- Top of a drone's outrunner motor: it joins magnet ring, shaft and propeller.
- Datum: its upper face, z = 0, on the motor's axis.
- Steel ring: 88.6 mm outside, 86.0 mm bore, upper end at z = -1.3.
- Shaft: 11.99 mm, with a 16 mm head that rests on the upper face.
- Propeller hub: a round-ended bar, 94 mm along x and 30 mm wide, on the upper face, with 3.4 mm holes at x = ±9, y = ±7. Its M3 screws reach 5.9 mm below the face.
- Preload washer: 12.2 x 18 mm, bears upward at z = -8.2.
- Windings: up to z = -4.0, between 28 and 39 mm radius. They need cooling air.
- Loads: 130 N upward, 5 N m, 4,000 rpm.
- Outdoors. 800 a year for 200 drones.

Ring, shaft and propeller must run true to one another, so the cap is turned from 6061-T6, then drilled.

A spigot 85.94 mm across and 2 mm high enters the ring with 0.03 mm all round for adhesive, and a 1.3 mm rim sits on the ring's end. At 43 mm radius 5 N m is 116 N. On some 400 mm² of bond that is 0.3 MPa.

The disc is 3.3 mm thick and clears the windings by 0.7 mm. In the middle a 32 mm boss reaches down to the preload washer and gives the shaft 8.2 mm of length. The 11.97 mm bore is a press fit. Thrust pulls the cap up against the shaft's head, so the fit isn't left to hold it alone.

Four M3 threads go through the boss, which is longer than the screws' 5.9 mm. Eight 10 mm holes at 30 mm radius open the disc above the windings for air. Spaced evenly from 22.5°, the four nearest the x axis would each lie nine tenths under the propeller hub, and only some 340 of 630 mm² would stay open. So the holes stand at 45°, 75°, 105° and 135° from the x axis and at the places opposite these. There all eight clear the hub, by 1.2 mm or more, with 5.5 mm of metal between neighbours.

CAD program (CadQuery, mm):

```python
"""Rotor cap. Its upper face, the brief's z = 0, lies at z = 45 here."""

import math
import cadquery as cq

BELL_D = 88.6
BELL_TOP = 45
RING_WALL = 1.3
CAP_RIM = 1.3
CAP_SPIGOT = 2
BOND = 0.03
BEARING_W = 8
WAVE_H = 0.8
UPPER_BEARING_Z = 28
CARRIER_TOP = UPPER_BEARING_Z + BEARING_W
CAP_BOSS_D, CAP_BOSS_Z, CAP_BORE, CAP_VENT_D, CAP_VENT_R = 32, CARRIER_TOP + WAVE_H, 11.97, 10, 30
CAP_VENT_TURNS = (45, 75, 105, 135)  # and opposite: clear of the propeller hub, which lies along x
LEAD_IN = 0.5
HUB_SCREWS = [(x, y) for x in (-9, 9) for y in (-7, 7)]


def polar(r, angle):
    return r * math.cos(math.radians(angle)), r * math.sin(math.radians(angle))


CAP_VENT_SPOTS = [polar(CAP_VENT_R, side + turn) for side in (0, 180) for turn in CAP_VENT_TURNS]
RING_TOP, RING_BORE_R = BELL_TOP - CAP_RIM, BELL_D / 2 - RING_WALL


def rotor_cap_section():
    spigot, under = RING_BORE_R - BOND, RING_TOP - CAP_SPIGOT
    return [(CAP_BORE / 2, CAP_BOSS_Z), (CAP_BOSS_D / 2, CAP_BOSS_Z), (CAP_BOSS_D / 2, under),
            (spigot - LEAD_IN, under), (spigot, under + LEAD_IN), (spigot, RING_TOP), (BELL_D / 2, RING_TOP), (BELL_D / 2, BELL_TOP - LEAD_IN), (BELL_D / 2 - LEAD_IN, BELL_TOP), (CAP_BORE / 2, BELL_TOP)]


cap = (
    cq.Workplane("XZ")
    .polyline(rotor_cap_section())
    .close()
    .revolve(360, (0, 0, 0), (0, 1, 0))
    .faces(">Z")
    .workplane(origin=(0, 0, BELL_TOP))
    .pushPoints(CAP_VENT_SPOTS)
    .hole(CAP_VENT_D)
    .pushPoints(HUB_SCREWS)
    .hole(3)
)

result = cap
```
